A firefighting robot's hull holds batteries and electrics and must be IP65, but its front end is open and needs a wall. The opening is 704 mm wide between the side plates and 250 mm high from the floor's underside to the deck gasket; the wall may stand 3 mm proud of the frame behind it. That frame is of 3 mm aluminium angle with 5.2 mm holes. Measured from the bottom middle, they lie in two rows of nine at 78 mm pitch, 18 and 235 mm up, and at 337 mm to each side, 53, 128 and 203 mm up. A spare cable entry of 26 mm is wanted 176 mm to the robot's left and 199 mm up, under a cover with four 4.8 mm tapping screws on a 44 mm square. We build 30 a year.

The wall only has to keep water out and take knocks, and the frame supports it on all four sides, so a flat sheet is enough. I use 3 mm 5052 aluminium, which fills the 3 mm recess and ends flush with the side plates. It is laser cut to 702 x 250 mm with all its holes in one pass, then powder coated. A sheet just as wide as the opening wouldn't fit: some 0.1 mm of powder on each end would make it 0.2 mm too wide. So it is 2 mm narrower, and the sealant fills the 1 mm at each side.

The 24 holes of 5.2 mm repeat the frame's and take 5 mm blind rivets, which need no access from inside. They must be of the closed-end kind, as water gets through the hollow core of an open one. They grip 3 + 3 = 6 mm. No two neighbours are more than 78 mm apart, so the sheet stays down on a bed of polyurethane sealant, which makes the joint tight without a gasket.

The cable entry is a plain 26 mm hole. Round it are four 3.8 mm pilots, in which the cover's tapping screws cut their own thread.

The model, in CadQuery:

```python
"""Hull front. It is riveted wet, on polyurethane sealant.

The origin lies on the inner face, 153 above the middle of the bottom edge; x points to the robot's left, y up and z out of the hull."""

import cadquery as cq

SKIN_PILOT = 3.8
RIVET_HOLE = 5.2
HULL_X = 357
FLOOR_Z = -153
DECK_Z = 102
SIDE_T, HULL_T = 5, 3
DECK_GAP = 2
SIDE_GAP = 1  # room for powder and sealant at each side
INSIDE_X, UNDER_DECK, ON_FLOOR = HULL_X - SIDE_T, DECK_Z - HULL_T - DECK_GAP, FLOOR_Z + HULL_T
RAIL_GAUGE = 15
FRONT_RIVETS_X = [78 * k for k in range(-4, 5)]
POST_RIVETS_Z = [-100, -25, 50]
BLANK_AT, BLANK_PITCH = (176, 46), 44

RAIL_RIVETS_Z = (ON_FLOOR + RAIL_GAUGE, UNDER_DECK - RAIL_GAUGE)
FRONT_RIVETS = [(x, z) for x in FRONT_RIVETS_X for z in RAIL_RIVETS_Z] + [(s * (INSIDE_X - RAIL_GAUGE), z) for s in (-1, 1) for z in POST_RIVETS_Z]

front = (
    cq.Workplane("XY")
    .moveTo(0, (FLOOR_Z + UNDER_DECK) / 2)
    .rect(2 * (INSIDE_X - SIDE_GAP), UNDER_DECK - FLOOR_Z)
    .extrude(HULL_T)
    .faces(">Z")
    .workplane(origin=(0, 0, 0))
    .pushPoints(FRONT_RIVETS)
    .hole(RIVET_HOLE)
    .moveTo(*BLANK_AT)
    .rect(BLANK_PITCH, BLANK_PITCH, forConstruction=True)
    .vertices()
    .hole(SKIN_PILOT)
    .moveTo(*BLANK_AT)
    .hole(26)
)

result = front
```
